The rear half of a desk's keypad, which also hangs the keypad under the desk top. Datum: centre of the keypad's face; x right, y up, z toward the user.

- The desk top's underside is at y = 17.5; 4.8 mm wood screws go up into it.
- The front half meets this part at z = -8.4, with an outline of 140 x 35 mm, upper corners radius 3 and lower ones 8.
- A 1.6 mm circuit board lies behind that plane. 2.2 x 19 mm screws from the back pass through it into the front half, at x = -45, -5 and 48, y = -10.5.
- Charging plugs enter at the ends, centred on y = 2: 16.5 wide and 10 deep on the right, 13 and 7.6 on the left.
- A 6 mm lead leaves at (12, 0) in a strain-relief bushing: 12 mm hole with flats 10.8 apart, wall up to 2.4, tail reaching 9.6 inward.
- A chair arm may push the lower edge back with 100 N.
- 10,000 a year, indoors.

The knock decides the shape. 100 N at the lower edge, 35 mm below the desk top, makes 3.5 N m. The case therefore has a 2.5 mm tail plate running back under the desk top to z = -55, with two screws at z = -34. Two ribs, 1.8 mm thick and 30 mm high at the case, brace it. A central knock makes about 14 MPa in them; one at an end, up to 40, to be tested.

ABS suits this, moulded with 2 mm walls and a degree of draft. A slide forms the tail's flat top and its screw holes.

Three hollow posts rise from the back wall to the board. Screws through them clamp the board against the front half. The plug openings are notches in the rim, so they need no slides.

The lead leaves through a turret 22 mm wide and 8 high. Without it the bushing's tail would end 3.4 mm behind the board; with it the cores have 11.4 mm to fan out.

The part in CadQuery (millimetres):

```python
"""Keypad case."""

from math import radians, tan
import cadquery as cq

WOOD_HOLE = 5.5
WALL, DRAFT = 2, 1  # of mouldings
BUSH_D = 12
BUSH_AF = 10.8
KEYPAD_W = 140
KEYPAD_H = 35
KEYPAD_R = (3, 8)
BEZEL_D, KEYPAD_D, BOARD_T = 8.4, 23, 1.6
KEY_Y = 2
KEYPAD_SCREWS = [(x, -10.5) for x in (-45, -5, 48)]
TAIL_W, TAIL_L, TAIL_T, TAIL_SCREWS = 110, 55, 2.5, [(-40, -34), (40, -34)]
GUSSET_X, GUSSET_T, GUSSET_H = 32, 1.8, 30
USB_PORTS = [(1, 16.5, 10), (-1, 13, 7.6)]  # end, width, depth: room for a USB-A and a USB-C plug
KEYPAD_LEAD, TURRET_D, TURRET_H = (12, 0), 22, 8  # the cores fan out in front of the lead's bushing


def drafted(d, h, z=0, xy=((0, 0),), draft=DRAFT):
    """Round bosses or cored holes, d across at z, that narrow over h (backward, to -z, if h is negative)."""
    return cq.Workplane("XY", origin=(0, 0, z)).pushPoints(xy).circle(d / 2).extrude(h, taper=draft)


def keypad_outline(inset=0):
    return (
        cq.Sketch()
        .rect(KEYPAD_W - 2 * inset, KEYPAD_H - 2 * inset)
        .vertices(">Y")
        .fillet(max(KEYPAD_R[0] - inset, 1))
        .reset()
        .vertices("<Y")
        .fillet(KEYPAD_R[1] - inset)
        .reset()
    )


def keypad_tail():
    """The plate behind the case that is screwed to the top."""
    end = TAIL_W / 2 - (TAIL_L - BEZEL_D) / tan(radians(85))
    plate = (
        cq.Workplane("XZ", origin=(0, KEYPAD_H / 2, 0))
        .polyline([(-TAIL_W / 2, -BEZEL_D), (TAIL_W / 2, -BEZEL_D), (end, -TAIL_L), (-end, -TAIL_L)])
        .close()
        .extrude(2 * TAIL_T)
        .edges("|Y")
        .edges("<Z")
        .fillet(6)
    )
    # the inner face leans by half the draft about the line of the screws
    inner, screw_z = KEYPAD_H / 2 - TAIL_T, TAIL_SCREWS[0][1]
    lean = -screw_z * tan(radians(DRAFT / 2))
    waste = (
        cq.Workplane("YZ")
        .polyline([(0, 0), (inner - lean, 0), (inner + lean, 2 * screw_z), (0, 2 * screw_z)])
        .close()
        .extrude(KEYPAD_W / 2, both=True)
    )
    return plate.cut(waste)


def keypad_gussets():
    """Two ribs that carry a knock on the keypad to the tail's screws."""
    top, reach = KEYPAD_H / 2 - 1, TAIL_L - KEYPAD_D - 1
    y = top - (GUSSET_H + 1) / 2
    ribs = (
        cq.Workplane("XY", origin=(0, 0, -KEYPAD_D))
        .pushPoints([(-GUSSET_X, y), (GUSSET_X, y)])
        .rect(GUSSET_T, GUSSET_H + 1)
        .extrude(-reach, taper=DRAFT / 2)
    )
    # the sloping edge, run on past both ends of the ribs
    run = GUSSET_H - 3
    waste = (
        cq.Workplane("YZ", origin=(0, top - GUSSET_H, -KEYPAD_D))
        .polyline([(-run, reach), (2 * run, -2 * reach), (-run, -2 * reach)])
        .close()
        .extrude(KEYPAD_W / 2, both=True)
    )
    return ribs.cut(waste)


depth = KEYPAD_D - BEZEL_D
case = (
    cq.Workplane("XY", origin=(0, 0, -BEZEL_D))
    .placeSketch(keypad_outline())
    .extrude(-depth, taper=DRAFT)
    .union(keypad_tail())
    .union(keypad_gussets())
)
case = case.cut(
    cq.Workplane("XZ").pushPoints(TAIL_SCREWS).circle(WOOD_HOLE / 2).extrude(KEYPAD_H, both=True)
)
case = case.cut(
    cq.Workplane("XY", origin=(0, 0, -BEZEL_D))
    .placeSketch(keypad_outline(WALL))
    .extrude(WALL - depth, taper=DRAFT)
)
case = case.union(drafted(5.8, depth - WALL - BOARD_T, WALL - KEYPAD_D, KEYPAD_SCREWS))
case = case.cut(drafted(2.7, depth, -KEYPAD_D, KEYPAD_SCREWS, DRAFT / 2))
for end, width, deep in USB_PORTS:
    case = case.cut(
        cq.Workplane("XY", origin=(end * (KEYPAD_W / 2 - WALL / 2), KEY_Y, -BEZEL_D))
        .rect(3 * WALL, width)
        .extrude(-deep, taper=DRAFT)
    )
case = case.union(drafted(TURRET_D, -TURRET_H, -KEYPAD_D, [KEYPAD_LEAD]))
case = case.cut(drafted(TURRET_D - 2 * WALL, -TURRET_H, WALL - KEYPAD_D, [KEYPAD_LEAD]))
case = case.cut(
    cq.Workplane("XY", origin=(*KEYPAD_LEAD, -KEYPAD_D - TURRET_H))
    .placeSketch(cq.Sketch().circle(BUSH_D / 2).rect(2 * BUSH_D, BUSH_AF, mode="i"))
    .extrude(WALL)
)

result = case
```
